Four of these hold a board fixture's leg frame above the bench, so 1,200 a year. Take the top of the floor flange as z=0, in mm.
- Flange: 52 wide; an M8 screw comes up through its centre and reaches z=10.
- Leg frame: underside at z=32, legs 42 wide and centred on the post; an M8 screw comes down to z=22.
- The fixture's clamp bolts slide along the legs. Their 12 mm washers and M6 nuts can come within 27.4 of the post's axis, and hang down to z=25.
- Bench bolts beside the post have heads that start 34 from its axis.

Each carries up to 100 N down and the odd knock from the side. Flux and cleaning solvent get on it.

A short round post with a thread at both ends is lathe work. I take 303 stainless bar, which turns freely and needs only passivating against flux and solvent.

For knocks I want a broad base, so the lower 19 mm is 50 mm across, nearly the flange's width. That can't go up to the legs: 25 + 6 = 31 mm, and a washer may come within 27.4 mm. From z=25 up the post is therefore 42 mm across, which leaves 0.4 mm beside the washer and matches the leg's width. Between lies a band of 44 mm with a short cone above it.

One M8 thread runs right through. Each screw takes 10 mm of it, and 12 mm stays free between their ends. A through thread also needs no depth control. The outer edges at the shoulder and the top are chamfered; the bottom one, which stands on the flange, is left square and only deburred.

The part in build123d (millimetres):

```python
"""Foot post."""

from build123d import *

FLANGE_T = 10
POST_D = 50
POST_NECK = 42
POST_SHOULDER = 29
LEGS_Z = 42
UP = (0, 0, 1)
CUT = Mode.SUBTRACT


def facing(points, way):
    """A place at each point, with its z along way."""
    way = Vector(way)
    across = (0, 1, 0) if abs(way.X) > 0.99 else (1, 0, 0) if abs(way.Y) > 0.99 else Vector(0, 1, 0).cross(way)
    return [Plane(p, x_dir=across, z_dir=way).location for p in points]


def rod(d, length, points, way, mode=Mode.ADD):
    with Locations(*facing(points, way)):
        Cylinder(d / 2, length, align=(Align.CENTER, Align.CENTER, Align.MIN), mode=mode)


def hole(d, depth, points, way):
    rod(d, depth, points, way, CUT)


def outline(points, r=0):
    """A polygon with rounded corners; a third number in a point is that corner's own radius."""
    if sum(a[0] * b[1] - b[0] * a[1] for a, b in zip(points, [*points[1:], points[0]])) < 0:
        points = points[::-1]
    with BuildSketch() as shape:
        Polygon(*[p[:2] for p in points], align=None)
        for p in points:
            if radius := p[2] if len(p) > 2 else r:
                fillet(shape.vertices().sort_by_distance((p[0], p[1], 0))[0], radius)
    return shape.sketch


def turned(profile, at=(0, 0), mode=Mode.ADD):
    """Revolves (radius, z) points about an upright axis."""
    revolve(Pos(*at) * (Plane.XZ * outline(profile)), Axis((*at, 0), UP), mode=mode)


POST_H, POST_STEP = LEGS_Z - FLANGE_T, POST_SHOULDER - FLANGE_T
POST_PROFILE = [(POST_D / 2, 0), (POST_D / 2, POST_STEP - 1), (POST_D / 2 - 1, POST_STEP), (POST_NECK / 2 + 1, POST_STEP), (POST_NECK / 2 + 1, POST_STEP + 5),
                (POST_NECK / 2, POST_STEP + 6), (POST_NECK / 2, POST_H - 0.5), (POST_NECK / 2 - 0.5, POST_H)]

with BuildPart() as post:
    turned([(0, 0), *POST_PROFILE, (0, POST_H)])
    hole(8, POST_H, [(0, 0, 0)], UP)

result = post.part
```
